A backing pump is clamped to our turbomolecular pump by a DN 16 KF flange. I'd like that flange as a separate piece that screws into the aluminium base.

Take the flat side of the base as zero. The port there is G 1/4, threaded 18 mm deep, with a recess 18.5 mm wide and 1.5 mm deep for an O-ring of 14 × 2 mm. An 8 mm drilling leads on from it. Higher up, the pump body overhangs this face by up to 10 mm, starting 24 mm above the port's axis, and the KF clamp has to go on and off beneath it.

The flange follows ISO 2861: 30 mm outside, a 3 mm rim, a 15° back, and a centring recess of 17.2 × 2.5 mm. Inside are 5 mbar or less of air, nitrogen or argon. The clamp will be opened many times. Quantity: 1,500 a year.

Clamps and centring rings wear a flange face, and a scratch across it leaks. Stainless 303 stands that better than the aluminium of the base, and it turns easily. All but two flats is lathe work.

The stub stands 21 mm out of the base. Its rim begins at 18 mm, so 8 mm stay free between the rim and the overhanging body for the clamp.

A 20.5 mm collar covers the 18.5 mm O-ring recess and stops on metal, which fixes the squeeze at 0.5 mm of the 2 mm cord. The thread ends 16 mm deep, 2 mm short of the end of the port's thread, so the collar always seats first.

The bore is 8 mm, like the drilling behind it. At the thread relief, 11.2 mm across, this leaves 1.6 mm of wall; a 10 mm bore would leave 0.6 mm. Two flats, 15 mm across, take a spanner.

The model, in build123d:

```python
"""Outlet stub."""

from math import radians, tan
from build123d import *

EDGE = 0.3  # break on turned edges
G18 = 9.73
G14 = 13.16
CORE = {2.5: 2.05, 3: 2.5, 4: 3.3, 5: 4.2, 6: 5, 8: 6.8, G18: 8.8, G14: 11.8}  # tap drills
OUTLET_BORE = 8
PORT_STUD = {G18: 12, G14: 16}
KF_D, KF_RECESS, KF_RECESS_H, KF_RIM, KF_TAPER = 30, 17.2, 2.5, 3, 15  # ISO 2861, DN 16 KF
STUB_L, STUB_TUBE, STUB_COLLAR, STUB_COLLAR_H, STUB_FLATS, STUB_FLAT = 21, 18, 20.5, 2, 15, (3, 8)
UP = (Align.CENTER, Align.CENTER, Align.MIN)


def eased(section, edge=EDGE):
    """The section, which runs anticlockwise, with its square outer corners broken."""
    out = []
    for a, b, c in zip(section[-1:] + section, section, section[1:] + section[:1]):
        u, v = (Vector((q[0] - b[0]) / 2, q[1] - b[1]) for q in (a, c))
        if edge and b[0] and len(b) == len(c) == 2 and v.cross(u).Z > 0.99 * u.length * v.length and min(u.length, v.length) > 2.2 * edge:
            out += [(b[0] + 2 * w.X, b[1] + w.Y) for w in (u.normalized() * edge, v.normalized() * edge)]
        else:
            out.append(b)
    return out


def half_section(section, edge=EDGE):
    """A third number in a point is the radius of an arc that ends there."""
    points = eased(section, edge)
    with BuildSketch() as s:
        with BuildLine():
            for a, b in zip(points, points[1:] + points[:1]):
                ends = (a[0] / 2, a[1]), (b[0] / 2, b[1])
                RadiusArc(*ends, -b[2]) if len(b) == 3 else Line(*ends)
        make_face()
    return s.sketch


def turned(section, edge=EDGE):
    with BuildPart() as p:
        revolve(Plane.XZ * half_section(section, edge), Axis.Z)
    return p.part


def port_stud(thread, bore=0, length=None):
    """The start of a section: a pipe thread under z = 0, with its relief."""
    length, neck = length or PORT_STUD[thread], CORE[thread] - 0.6
    return [(bore, -length), (neck, -length), (thread, 0.8 - length), (thread, -2.5), (neck, -2.5), (neck, 0)]


def flats(across, start, height):
    """What a mill takes off for two spanner flats."""
    return [Pos(0, side * (across / 2 + 5), start) * Box(40, 10, height, align=UP, mode=Mode.PRIVATE) for side in (-1, 1)]


KF_BACK = STUB_L - KF_RIM - (KF_D - STUB_TUBE) / 2 * tan(radians(KF_TAPER))
OUTLET_STUB = [*port_stud(G14, OUTLET_BORE), (STUB_COLLAR, 0), (STUB_COLLAR, STUB_COLLAR_H), (STUB_TUBE, STUB_COLLAR_H), (STUB_TUBE, KF_BACK), (KF_D, STUB_L - KF_RIM), (KF_D, STUB_L),
               (KF_RECESS, STUB_L), (KF_RECESS, STUB_L - KF_RECESS_H), (OUTLET_BORE, STUB_L - KF_RECESS_H)]

with BuildPart() as p:
    add(turned(OUTLET_STUB))
    add(flats(STUB_FLATS, *STUB_FLAT), mode=Mode.SUBTRACT)

result = p.part
```
